Inside the aluminium cheek of a robot's wrist, a reducer's output plate is screwed against a flat pad. Friction carries the torque, but nothing yet puts the plate on the tilt axis. This part does, and it closes the hole in the cheek.

Measured along the tilt axis from the wrist's middle, in mm: the plate's face is at 132, with a recess 60.04 in diameter and 8 deep. The cheek's bore is 128 H7 and ends at a flat shoulder at 201, inside a recess 150 wide. The heads of the plate's screws lie in a ring that begins at diameter 144 and must stay free.

It goes in late, since an assembly tool needs the open bore until then, and stays in for life. No working load. Splash outside; inside, the reducer's oil, which comes through a 32 mm hole in the middle of the plate and must not get out. 55 °C. 400 a year.

Two diameters on one axis are a lathe's job, so the cap is turned from 140 mm bar.

The inner end is a 60 mm spigot that enters the plate's recess by 6 mm and stays 2 mm off its floor. With 0.04 mm of play it centres the plate and still slides in. The outer land is 128.08 mm, a press fit in the cheek and 16 mm wide; that holds the cap without screws and closes the bore. Oil could still creep out along the turning marks, so the land gets a thin coat of oil-proof sealant just before it is pressed in. It could also creep between plate and pad, out past the screws, and rob that joint of its friction. So the spigot gets a ring of the same sealant, which stops the oil at the plate's recess; the plate's screws are tightened before it sets. Both cap and cheek are aluminium, so the grip doesn't fade as the wrist warms.

A 138 mm head stops on the shoulder at 201 and fixes the depth. It stays inside the 144 mm ring, so the screws remain within reach. The cap is solid, because a hole would only need another plug.

The model, in build123d:

```python
"""Centring cap."""

import math
from collections import namedtuple
from build123d import *

BORED = 0.3  # taken out of a large drilled hole by the boring head
PITCH = {3: 0.5, 4: 0.7, 5: 0.8, 6: 1, 8: 1.25, 10: 1.5, 12: 1.75, 16: 2, 18: 1.5, 32: 1.5, 36: 2}
TAP_DRILL = {3: 2.5, 4: 3.3, 5: 4.2, 6: 5, 8: 6.8, 10: 8.5, 12: 10.2, 16: 14, 18: 16.5, 32: 30.5, 36: 34}


def shifted(at, u, v, w=0):
    return Plane(at.from_local_coords((u, v, w)), x_dir=at.x_dir, z_dir=at.z_dir)


def polar(radius, angle):
    return radius * math.cos(math.radians(angle)), radius * math.sin(math.radians(angle))


def circle_of(count, diameter, first=0.0):
    return [polar(diameter / 2, first + 360 * k / count) for k in range(count)]


def corners_of(u, v):
    return [(u / 2, v / 2), (-u / 2, v / 2), (-u / 2, -v / 2), (u / 2, -v / 2)]


Reducer = namedtuple("Reducer", "flange thick spigot sunk body height ring carrier pilot rise bore case_screw case_spots screw spots pins ports notch", defaults=((), ()))
A5_GAUGE_ANGLE = 135
TILT_GEAR = Reducer(276, 30, 236, 16, 238, 74, 222, 202, 60, -8, 32, 8, [spot for k, spot in enumerate(circle_of(24, 256)) if k % 12], 10, circle_of(24, 180, 7.5), ((128, 180),), (), (119, A5_GAUGE_ANGLE, 58))
RIGHT_OUT = 205
A5_SEAT_Y = 58
A5_OUT_Y = A5_SEAT_Y + TILT_GEAR.height
CAP_BORE = 128


def outline(at, corners):
    """A face on a plane through corners (u, v) or (u, v, radius)."""
    points, edges, ends = [Vector(c[0], c[1]) for c in corners], [], []
    for k, (point, corner) in enumerate(zip(points, corners)):
        if len(corner) < 3:
            ends.append((point, point))
            continue
        back, on = (points[k - 1] - point).normalized(), (points[(k + 1) % len(points)] - point).normalized()
        half = math.radians(back.get_angle(on)) / 2
        ends.append((point + back * corner[2] / math.tan(half), point + on * corner[2] / math.tan(half)))
        edges.append(Edge.make_three_point_arc(ends[-1][0], point + (back + on).normalized() * corner[2] * (1 / math.sin(half) - 1), ends[-1][1]))
    edges += [Edge.make_line(a[1], b[0]) for a, b in zip(ends, ends[1:] + ends[:1]) if (a[1] - b[0]).length > 1e-6]
    return at * Face(Wire(edges))


def oblong(at, u, v, radius=0):
    return outline(at, [(*c, radius) if radius else c for c in corners_of(u, v)])


def about(at, profile):
    """A half section (radius, height) and the plane's axis, to be revolved."""
    return outline(Plane(at.origin, x_dir=at.x_dir, z_dir=-at.y_dir), profile), Axis(at.origin, at.z_dir)


def round_solid(at, profile):
    face, axis = about(at, profile)
    return Solid.revolve(face, 360, axis)


def drilled_depth(holes):
    """A tap needs two pitches of drilled hole under its tip."""
    return holes.depth + 2 * PITCH[holes.d] if holes.tap else holes.depth


def hole_cuts(holes):
    r = holes.d / 2
    profile = [(0, holes.sink[1] + 1), (holes.sink[0] / 2, holes.sink[1] + 1), (holes.sink[0] / 2, 0), (r, 0)] if holes.sink else [(0, 1), (r, 1)]
    profile += [(r, -holes.depth)]
    if holes.tap:
        profile += [(TAP_DRILL[holes.d] / 2, -holes.depth), (TAP_DRILL[holes.d] / 2, -drilled_depth(holes))]
    if holes.fit and holes.d > 25:  # a large drill leaves its cone
        profile += [(r - BORED, -holes.depth), (0, -holes.depth - (r - BORED) * math.tan(math.radians(31)))]
    else:
        profile += [(0, -drilled_depth(holes))]
    cut = round_solid(Plane.XY, profile)
    return [cut.moved(shifted(holes.at, *spot).location) for spot in holes.spots]


def drilling(*sets):
    return [cut for holes in sets for cut in hole_cuts(holes)]


def key_seat(key, shaft, z):
    """The plane on which a key lies in a shaft on the z axis."""
    return Plane((shaft / 2 - key.shaft, 0, z), x_dir=(0, 0, 1), z_dir=(1, 0, 0))


def slot(at, length, width):
    return oblong(at, length, width, width / 2)


def shaft_profile(start, steps):
    """The outside of a stepped shaft: each step is a diameter and the height at which it ends; every outer edge has a lead-in."""
    profile, diameters = [], [0, *[d for d, _ in steps], 0]
    for before, (d, end), after in zip(diameters, steps, diameters[2:]):
        r, edge = d / 2, 0.5
        profile += [(r - edge, start), (r, start + edge)] if before < d else [(r, start)]
        profile += [(r, end - edge), (r - edge, end)] if after < d else [(r, end)]
        start = end
    return profile


def bored(profile, *steps):
    """Closes a shaft's outside from its upper end down: each step is a bore and the height at which it ends."""
    heights = [profile[-1][1], *[z for _, z in steps]]
    return profile + [(d / 2, z) for (d, end), start in zip(steps, heights) for z in (start, end)]


CAP_SEAT = RIGHT_OUT - 4
TILT_CAP = bored(shaft_profile(A5_OUT_Y - 6, [(TILT_GEAR.pilot, CAP_SEAT - 16), (CAP_BORE + 0.08, CAP_SEAT), (138, CAP_SEAT + 7)])[:-2] + [(69, CAP_SEAT + 7), (66, CAP_SEAT + 10)], (0, A5_OUT_Y - 6))
profile = TILT_CAP
keys = ()
holes = ()

with BuildPart() as piece:
    revolve(*about(Plane.XY, profile))
    for key, d, z in keys:
        extrude(slot(key_seat(key, d, z), key.length, key.width), key.height, mode=Mode.SUBTRACT)
    if holes:
        add(drilling(*holes), mode=Mode.SUBTRACT)

result = piece.part
```
